Background: a servo motor's rotor has two cores, each 30 mm long, stacked from this sheet.

Requirements:
- Shaft seat 22.06 mm, with one keyway 4 mm wide whose floor is 10.1 mm from the axis. The cores are pressed on.
- Eight magnets a core, glued on, each with a flat foot 14 mm wide and 4 mm thick in the middle. Over them the rotor measures 45 mm.
- Magnets must find their places without a jig.
- The two cores must stand 7.5° apart, to cancel cogging, using the same sheet and the same keyway.
- Low inertia; top speed 2,500 rpm.
- Sheets hold together by themselves.
- 1.4 million a year.

45 mm less two magnets leaves 37 mm, so the sheet is an octagon 37 mm across flats. It is stamped from 0.5 mm M400-50A in a progressive die.

The 7.5° comes from the key. It stands 3.75° beside the middle of a flat; turn one core over and the offset changes sides, so the cores end up 7.5° apart. The key is 3.9 mm wide and stops 0.15 mm above the keyway's floor, so only the bore centres the core. That bore is 22.02 mm, for 0.04 mm of press fit.

Between each two flats a ridge 1 mm wide stands about 0.7 mm above the corner. The magnet's foot drops between two ridges with about 0.1 mm to each side, which places it while the glue sets.

Eight 3.5 mm holes at radius 14.5, one under each pole, take out weight. Four half-sheared pegs, 1.5 mm across, sit at radius 16 between poles and lock each sheet to the next. The last of a core's 60 sheets is a variant with holes right through in their place, or its pegs would stand 0.25 mm out of the core's end.

The model, in FreeCAD:

```python
"""Rotor lamination."""

import FreeCAD as App
import Part
from FreeCAD import Vector
from math import cos, radians, sin

SHEET = 0.5
TIP_R = 0.3
LOCK_D, LOCK_H, LOCK_GRIP = 1.5, 0.25, 0.02
POLES = 8
SKEW = 7.5
CORE_AF, CORE_BORE = 37, 22
PLATE_FIT, CORE_FIT = 0.06, 0.04  # press fits on the shaft; the rotor's aluminium end plates, bored 22, lose 0.03 of theirs when hot
CORE_SEAT_D = CORE_BORE + PLATE_FIT
RIDGE_W, RIDGE_R = 1, 20.7
CORE_KEY_W = 3.9
CORE_KEY_R = 10.25
CORE_LOCK_R, CORE_LOCKS, CORE_HOLE_R, CORE_HOLE_D = 16, 4, 14.5, 3.5


def polar(r, angle):
    return r * cos(radians(angle)), r * sin(radians(angle))


ROTOR_LOCKS = [polar(CORE_LOCK_R, 180 / POLES + 360 * k / CORE_LOCKS) for k in range(CORE_LOCKS)]


def rounded_bar(r, length, width, angle):
    """A bar as thick as the sheet, from radius r outwards, with its upright edges rounded."""
    bar = Part.makeBox(length, width, SHEET, Vector(r, -width / 2, 0))
    upright = [e for e in bar.Edges if e.BoundBox.ZLength > SHEET / 2]
    return bar.makeFillet(TIP_R, upright).rotated(Vector(0, 0, 0), Vector(0, 0, 1), angle)


def rotor_outline():
    """Eight flats for the magnets, with a ridge between each two; a hole under each pole saves inertia."""
    corner_r = CORE_AF / 2 / cos(radians(180 / POLES))
    corners = [Vector(*polar(corner_r, (k + 0.5) * 360 / POLES), 0) for k in range(POLES)]
    octagon = Part.Face(Part.makePolygon(corners + corners[:1]))
    outline = octagon.extrude(Vector(0, 0, SHEET))
    outline = outline.fuse([rounded_bar(RIDGE_R - 2, 2, RIDGE_W, (k + 0.5) * 360 / POLES) for k in range(POLES)])
    outline = outline.cut(Part.makeCylinder((CORE_SEAT_D - CORE_FIT) / 2, SHEET))
    # The key stands half the skew beside a pole, and the second core goes on turned over
    outline = outline.fuse(rounded_bar(CORE_KEY_R, 2, CORE_KEY_W, 90 + SKEW / 2))
    holes = [
        Part.makeCylinder(CORE_HOLE_D / 2, SHEET, Vector(*polar(CORE_HOLE_R, k * 360 / POLES), 0))
        for k in range(POLES)
    ]
    return outline.cut(holes).removeSplitter()


locks = ROTOR_LOCKS
pierced = False

sheet = rotor_outline()
sheet = sheet.cut([Part.makeCylinder(LOCK_D / 2, SHEET if pierced else LOCK_H, Vector(x, y, 0)) for x, y in locks])
if not pierced:
    sheet = sheet.fuse([Part.makeCylinder((LOCK_D + LOCK_GRIP) / 2, LOCK_H, Vector(x, y, SHEET)) for x, y in locks])

result = sheet.removeSplitter()
Part.show(result)
```
